- Closes the fixed side of a planetary gear inside a robot's wheel, and carries the wheel's outer bearing. It doesn't turn.
- Datum: the face toward the planets, z 0, on the wheel's axis, outward positive.
- Two hardened 8 mm h6 pins, 28.8 mm from the axis at 0° and 180°, stand 5.2 mm past z 0. Their other ends are pressed 12.5 mm deep into blind holes in the motor cap, which has a 4 mm vent behind each. They must not work out, and must come out for repair.
- Each pin is pushed sideways with 1,140 N at peak torque, half of it at this end.
- Thrust washers of 21 mm diameter run against z 0 round the pins.
- Two tubular posts, 14 mm diameter for M6 screws, end at z 0, 34.8 mm from the axis at 90° and 270°.
- Bearing 6903: 17 mm bore, z 9.2–16.2, 730 N radial.
- The hub cover turns past at z 9.2, with a 54 mm inside radius.
- Greased, sealed room. 160 a year.

The hub cover turns just outside, so this is a flat disc with one spigot. The disc is 8 mm thick and 86 mm in diameter, which leaves 1.2 mm to the cover. No screw head may stand up there, so the post screws are countersunk.

The pins sit in blind holes 5.5 mm deep and can't work out this way. For repair the disc comes off first, then the motor cap, and a drift through the cap's vents drives the pins out. The 4 mm vents in this disc let air and grease out as it goes on. A drift through them frees neither pin nor disc, as it only drives the pin against the floor of the cap's blind hole. A disc that sticks is levered off from behind, against the cap's face beside the posts, clear of where the washers run. The holes are 8.04 mm, so the disc slips over both pins at once. Half of 1,140 N on 8 x 5.2 mm is 14 MPa, well within 6061-T6.

The bearing's spigot is 17 mm in diameter with a 20.6 mm shoulder behind it. At its root 730 N acts 3.5 mm away, or 5 MPa.

Disc and spigot are turned in two chuckings. The pin holes are then reamed in a jig.

The model, in OpenSCAD:

```openscad
// Carrier. Drawn from the wheel's middle, z outward: the brief's z 0, the face toward the planets, lies at z 43.8 here.

$fn = 96;

CLEAR = [[2.5, 2.9], [3, 3.4], [4, 4.5], [5, 5.5], [6, 6.6], [8, 9], [10, 11]];  // ISO 273 medium
LEAD_IN = 0.3;
SLIP = 0.02;
CAP_FACE = 29.5;
HUB_MODULE = 0.8;
SUN_TEETH = 12;
PLANET_TEETH = 60;
GEAR_W = 12;
PLANET_PCR = HUB_MODULE * (SUN_TEETH + PLANET_TEETH) / 2;
PLANET_WASHER = [8, 21, 1];
PLANET_PLAY = 0.15;
// shut in between the floors of its holes, this deep in the carrier
PLANET_PIN_D = 8;
PLANET_PIN_CARRIER = 5.5;
PLANET_PIN_VENT = 4;
RING_Z = CAP_FACE + PLANET_WASHER[2] + PLANET_PLAY;
CARRIER_Z = RING_Z + GEAR_W + PLANET_PLAY + PLANET_WASHER[2];
CARRIER_T = 8;
HUB_COVER_Z = 53;

function circle_of(r, count, start = 0) =
    [for (k = [0 : count - 1]) let (a = start + k * 360 / count) [r * cos(a), r * sin(a)]];

// Places on the face at z, their own z pointing out of it.
module on_face(z, spots, up = true) {
    for (p = spots)
        translate([p[0], p[1], z])
            rotate([up ? 0 : 180, 0, 0])
                children();
}

// A hole's cutter, down from z 0.
module hole(d, depth, blind = false) {
    translate([0, 0, -depth])
        cylinder(d = d, h = depth + 0.5);
    if (blind)
        rotate_extrude()
            polygon([[0, -depth - 0.3 * d], [d / 2, -depth], [d / 2, 0], [0, 0]]);
}

// For ISO 10642, the head's top at z 0.
module countersunk(d, depth) {
    r = lookup(d, CLEAR) / 2;
    head = 1.12 * d;
    rotate_extrude()
        polygon([[0, -depth], [r, -depth], [r, r - head], [head + 0.8, 0.8], [0, 0.8]]);
}

PLANET_PINS = circle_of(PLANET_PCR, 2);
CARRIER_POSTS = circle_of(PLANET_PCR + 6, 2, 90);
CARRIER_TOP = CARRIER_Z + CARRIER_T;

// Half section (radius, z), each outside corner broken for a lead-in.
CARRIER_SECTION = [
    [0, CARRIER_Z],
    [43 - LEAD_IN, CARRIER_Z], [43, CARRIER_Z + LEAD_IN],
    [43, CARRIER_TOP - LEAD_IN], [43 - LEAD_IN, CARRIER_TOP],
    [10.3, CARRIER_TOP],
    [10.3, HUB_COVER_Z - LEAD_IN], [10.3 - LEAD_IN, HUB_COVER_Z],
    [8.5, HUB_COVER_Z],
    [8.5, HUB_COVER_Z + 7 - LEAD_IN], [8.5 - LEAD_IN, HUB_COVER_Z + 7],
    [0, HUB_COVER_Z + 7]
];

module carrier() {
    difference() {
        rotate_extrude($fn = 192)
            polygon(CARRIER_SECTION);
        on_face(CARRIER_Z, PLANET_PINS, false) {
            hole(PLANET_PIN_VENT, CARRIER_T + 1);
            hole(PLANET_PIN_D + 2 * SLIP, PLANET_PIN_CARRIER, blind = true);
        }
        on_face(CARRIER_TOP, CARRIER_POSTS)
            countersunk(6, CARRIER_T + 1);
    }
}

carrier();
```
